- One of two dock contacts that pass charging current to a robot vacuum: 24 V, up to 1.1 A.
- Datum: the middle of the vertical face of its holder.
- Holder: a wall 2 mm thick. A slot 1.4 mm high and at least 11 mm wide has its middle 10.8 mm above the datum. The contact's flat is glued to the face, and the supply lead is joined behind the wall.
- Robot's pad: flat, plated, 34 mm long and 8 mm high, its middle 6 mm below the datum. It arrives at 36° to the face's normal and stops 7.7 mm from the face, leaning about 6.5°. It may stop 1 mm short and must still charge.
- Several dockings a day, in household dust and some damp.
- 400,000 a year.

The contact has to press on a pad whose distance varies by 1 mm, so it is a leaf spring and conductor in one. Phosphor bronze strip, 0.2 × 8 mm, does both. It is cut and formed in one press cycle, then nickel plated against damp.

From a 3 mm flat on the holder, the leaf rises at 27° over 16 mm to a rounded crest, 7.8 mm high in its working position. When free, it stands 2 mm further out: the press must form the root bend to about 34.5°, since the program shows the leaf pressed, at 27°. With a lever of 15.5 mm this gives about 0.8 N, and still about 0.4 N if the robot stops 1 mm short. The stress at the root is 0.8 × 15.5 / 0.053 = 234 MPa, well within hard strip.

The last 3 mm turn back toward the holder, so the cut end points away from the pad. At the other end a 7 mm tail, bent square, passes the slot and leaves over 5 mm behind the wall for the lead.

The part in OpenSCAD (millimetres):

```openscad
// Contact, drawn as the pad presses it.
//
// The origin is on the holder's face, 10.2 mm above the brief's datum; x runs down, z out toward the pad.

$fn = 96;

CONTACT_T = 0.2;
CONTACT_W = 8;
CONTACT_RUNS = [3, [27, 1], 16, [-57, 1.5], 3];
CONTACT_TAIL = 7;
TAB_R = 0.6;

function side(heading) = [-sin(heading), cos(heading)];

// The strip's middle line, as [point, heading] pairs.
function middle(thickness, runs, at, heading = 0, i = 0) =
    i == len(runs) ? [[at, heading]]
    : is_list(runs[i]) ?
        let (
            angle = runs[i][0],
            r = sign(angle) * (runs[i][1] + thickness / 2),
            centre = at + r * side(heading),
            steps = ceil($fn * abs(angle) / 360),
            end = heading + angle
        )
        concat(
            [for (k = [0 : steps - 1])
                let (h = heading + angle * k / steps)
                [centre - r * side(h), h]],
            middle(thickness, runs, centre - r * side(end), end, i + 1)
        )
    : concat(
        [[at, heading]],
        middle(thickness, runs, at + runs[i] * [cos(heading), sin(heading)], heading, i + 1)
    );

// A bent strip's profile: straight runs along x, and between them bends [angle, inner radius], up if positive.
module strip(thickness, runs) {
    line = middle(thickness, runs, [0, thickness / 2]);
    polygon(concat(
        [for (p = line) p[0] - side(p[1]) * thickness / 2],
        [for (i = [len(line) - 1 : -1 : 0]) line[i][0] + side(line[i][1]) * thickness / 2]
    ));
}

module contact() {
    rotate([90, 0, 0])
        linear_extrude(height = CONTACT_W, center = true)
            union() {
                strip(CONTACT_T, CONTACT_RUNS);
                mirror([1, 0])
                    strip(CONTACT_T, [[-90, TAB_R], CONTACT_TAIL]);
            }
}

contact();
```
